The lifting unit of a dispensing robot needs a housing for its front and sides. Datum: the front face and lower end of the unit's backplate, on its centre line, in mm.

- Backplate: 90.8 wide, 272 high, 10 thick; M3 threads in both edges at heights 25 and 235, 5 behind the datum face.
- Inside, moving parts reach 80 forward. At the front they are 50 wide.
- A motor sits behind the backplate, from height 178 up, and reaches 74 back. Belt pulleys reach height 303.
- A separate back with lid and floor, 90 wide, closes the rear at 77.5 behind, the top at height 310 and the underside of the motor's space at height 165.
- The robot's beam stands 3 behind the backplate up to height 120, with a cable chain on it up to 139.
- The lower end stays open for the slide. A fixed plate fills it round the slide, from height 0 to 8. It is 90 wide and reaches 82 forward, with its front corners bevelled by 10.
- Load: touch only. Visible, beside the operator's hands.
- 300 a year.

A single bent sheet can wrap three sides, so I use 1.5 mm steel, laser cut and folded, with no tooling to pay for. Its inside is 91 mm wide. That leaves 0.2 mm over the backplate, enough for the powder coat on both inner faces.

The front stands 84 mm ahead of the datum face, which leaves 2.5 mm between the sheet and the moving parts, and 0.5 mm in front of the fixed plate at the lower end. The front corners are folded as bevels of 10 mm. They take two easy bends each side, stiffen the front and are kinder to hands than a square edge.

Above height 165 the sides run back 77.5 mm to enclose the motor. Below that they end at the backplate's rear face, because the beam is only 3 mm behind it. The step stands 45 mm above the beam. Four M3 screws in the sides hold the cover, so the front stays plain.

CAD program (build123d, mm):

```python
"""Z cover, drawn lying on its back: from the brief's datum, X runs up the unit, Y across it and Z forward."""

from math import radians, sin, tan
from build123d import *

CUT, ADD = Mode.SUBTRACT, Mode.ADD
UP = (0, 0, 1)
RIGHT = (1, 0, 0)
BACK = (0, 1, 0)
SIDES = (-1, 1)
CLEARANCE = {3: 3.4, 4: 4.5, 5: 5.5, 6: 6.6, 8: 9.0}
SHEET, BEND_R = 1.5, 1.5
HEIGHT = 815
Z_FRAME_T = 10
Z_FOOT_Z = 505
Z_COVER_W, Z_COVER_FRONT, Z_COVER_LOW, Z_BEVEL = 94, 84, -2, 10
Z_HEAD_U = 165
Z_BACK_W = -76
Z_COVER_SCREWS = (25, 235)


def blend(before, corner, after, radius):
    """Start, middle and end of the arc that rounds a corner."""
    a, b = (before - corner).normalized(), (after - corner).normalized()
    half = radians(a.get_angle(b)) / 2
    return corner + a * radius / tan(half), corner + (a + b).normalized() * radius * (1 / sin(half) - 1), corner + b * radius / tan(half)


def outline(corners):
    """A face through corners (x, y) or (x, y, radius)."""
    points = [Vector(c[0], c[1]) for c in corners]
    turns = [blend(points[k - 1], points[k], points[(k + 1) % len(points)], c[2]) if len(c) > 2 and c[2] else (points[k],) for k, c in enumerate(corners)]
    edges = []
    for turn, following in zip(turns, turns[1:] + turns[:1]):
        if len(turn) == 3:
            edges.append(Edge.make_three_point_arc(*turn))
        if (following[0] - turn[-1]).length > 1e-6:
            edges.append(Edge.make_line(turn[-1], following[0]))
    return Face(Wire(edges))


def rectangle(a, b, radius=0):
    return [(a[0], b[0], radius), (a[1], b[0], radius), (a[1], b[1], radius), (a[0], b[1], radius)]


def about(width, middle=0):
    return middle - width / 2, middle + width / 2


def mirrored(half):
    """A half outline, completed across its second axis."""
    return half + [(-c[0], *c[1:]) for c in reversed(half)]


def prism(axis, corners, span, mode=ADD):
    """Extrudes an outline along X (corners in y, z), Y (x, z) or Z (x, y)."""
    low, high = sorted(span)
    plane, way = {"X": (Plane.YZ.offset(low), RIGHT), "Y": (Plane.XZ.offset(-low), BACK), "Z": (Plane.XY.offset(low), UP)}[axis]
    extrude(plane * outline(corners), high - low, way, mode=mode)


def seat(point, way):
    return Location(Plane(point, z_dir=way))


def turned(profile, way=UP, points=((0, 0, 0),), mode=ADD):
    """Revolves a closed profile of (diameter, height) about an axis through each point."""
    body = Solid.revolve(Plane.XZ * outline([(c[0] / 2, *c[1:]) for c in profile]), 360, Axis.Z)
    with Locations(*[seat(p, way) for p in points]):
        add(body, mode=mode)


def sink(steps, way, points):
    """Holes of (diameter, depth) steps, entered from a face that looks along way."""
    turned([(0, 0), *[(d, -z) for d, z in steps], *([(0, -steps[-1][1])] if steps[-1][0] else [])], way, points, CUT)


def drilled(d, depth, way, points):
    sink([(d, 0), (d, depth)], way, points)


def folded(path):
    """The section of a bent sheet whose one face follows path; the metal lies to its left."""
    points = [Vector(*p) for p in path]
    ways = [(b - a).normalized() for a, b in zip(points, points[1:])]
    near, far = [], []
    for p, a, b in zip(points, ways[:1] + ways, ways + ways[-1:]):
        turn = a.cross(b).Z
        q = p + Vector(-a.Y - b.Y, a.X + b.X) * SHEET / (1 + a.dot(b))
        radii = (0, 0) if abs(turn) < 1e-9 else (BEND_R + SHEET, BEND_R) if turn > 0 else (BEND_R, BEND_R + SHEET)
        near.append((p.X, p.Y, radii[0]))
        far.append((q.X, q.Y, radii[1]))
    return near + far[::-1]


Z_TOP = HEIGHT - Z_FOOT_Z

half, back = Z_COVER_W / 2, Z_BACK_W - SHEET
with BuildPart() as cover:
    prism("X", folded(mirrored([(half, back), (half, Z_COVER_FRONT - Z_BEVEL), (half - Z_BEVEL, Z_COVER_FRONT)])), (Z_COVER_LOW, Z_TOP))
    prism("Y", rectangle((Z_COVER_LOW - 10, Z_HEAD_U), (back - 10, -Z_FRAME_T), 4), about(Z_COVER_W), CUT)
    for s in SIDES:
        drilled(CLEARANCE[3], SHEET, (0, s, 0), [(u, s * half, -Z_FRAME_T / 2) for u in Z_COVER_SCREWS])

result = cover.part
```
